The lid of a compass needs a short sight at its front edge, with a hole to look through and a point to aim over, that can be packed flat on the lid. From its pin, 1.5 mm across, two lugs stand 9.4 mm apart; a rest 1.25 mm below the axis runs from 2.9 to 7.9 mm behind it, and takes the sight when packed; the lid's front face is 1.9 mm behind the axis, from 2.9 to 7.4 mm below it, and stops the sight when it hangs down. The sight should stay at any angle by friction, bear 10 N on its free end and survive years in a pocket; 1,500 a year.

With the rest 1.25 mm below the axis, a leaf 2.5 mm thick and centred on its pin packs flat. It is laser-cut from C260 sheet, with 0.2 mm to spare on each side of the heel: a laser keeps to about 0.1 mm either way, which would swallow the heel's grip of 0.04 mm. The heel's two sides are then milled to 9.44 mm, within 0.01 mm, and the leaf is drilled through the edge for the pin at 1.53 mm.

Only the heel should rub. It is 9.44 mm wide for 1.4 mm either side of the pin, so the lugs are sprung 0.04 mm apart and hold it. Beyond that the leaf is 9 mm wide and passes them with 0.2 mm each side.

The peep hole is 2.6 mm across and 9.6 mm from the pin. A countersink to 4.2 mm shortens its bore to 1.7, so less of the view is cut off at an angle. Above it two 5 mm scallops leave a point, 0.5 mm wide at its end, 15.4 mm out.

Hanging down, the leaf meets the foot of the lid's front face 7.4 mm from the pin. Then 10 N on the end puts only 10 x 8/7.4 = 11 N on the pin.

The part in CadQuery (millimetres):

```python
"""Lid sight."""

import cadquery as cq

EDGE = 0.3
BRACKET_PIN_D = 1.5
PIN_PLAY = 0.03
KNUCKLE_GRIP = 0.04
SIGHT_T = 2.5
TIP_W = 10
PEEP_D, PEEP_L, PEEP_SINK, HORN_L, POINT_L, POINT_W, SCALLOP_R = 2.6, 9.6, 4.2, 11.8, 15.4, 0.5, 5
LID_SIGHT_W = 9
LID_SIGHT_TAIL = 1.4
LUG_GAP = 9.4


def peep_leaf(heel_w, corner, pin_d):
    """A pointed leaf along +Y from its pin on X."""
    leaf = (
        cq.Workplane("XY")
        .moveTo(-heel_w / 2, -LID_SIGHT_TAIL)
        .lineTo(heel_w / 2, -LID_SIGHT_TAIL)
        .lineTo(heel_w / 2, LID_SIGHT_TAIL)
        .lineTo(LID_SIGHT_W / 2, LID_SIGHT_TAIL)
        .lineTo(LID_SIGHT_W / 2, HORN_L)
        .radiusArc((POINT_W / 2, POINT_L), SCALLOP_R)
        .lineTo(-POINT_W / 2, POINT_L)
        .radiusArc((-LID_SIGHT_W / 2, HORN_L), SCALLOP_R)
        .lineTo(-LID_SIGHT_W / 2, LID_SIGHT_TAIL)
        .lineTo(-heel_w / 2, LID_SIGHT_TAIL)
        .close()
        .extrude(SIGHT_T / 2, both=True)
        .edges("|Z")
        .edges("<Y")
        .fillet(corner)
        .faces(">Z")
        .workplane(origin=(0, PEEP_L, 0))
        .cskHole(PEEP_D, PEEP_SINK, 90)
    )
    pin = cq.Workplane("YZ").circle((pin_d + PIN_PLAY) / 2).extrude(TIP_W, both=True)
    return leaf.cut(pin)


HEEL_W = LUG_GAP + KNUCKLE_GRIP  # only the lid sight's heel rubs on the lugs

result = peep_leaf(HEEL_W, EDGE, BRACKET_PIN_D)
```
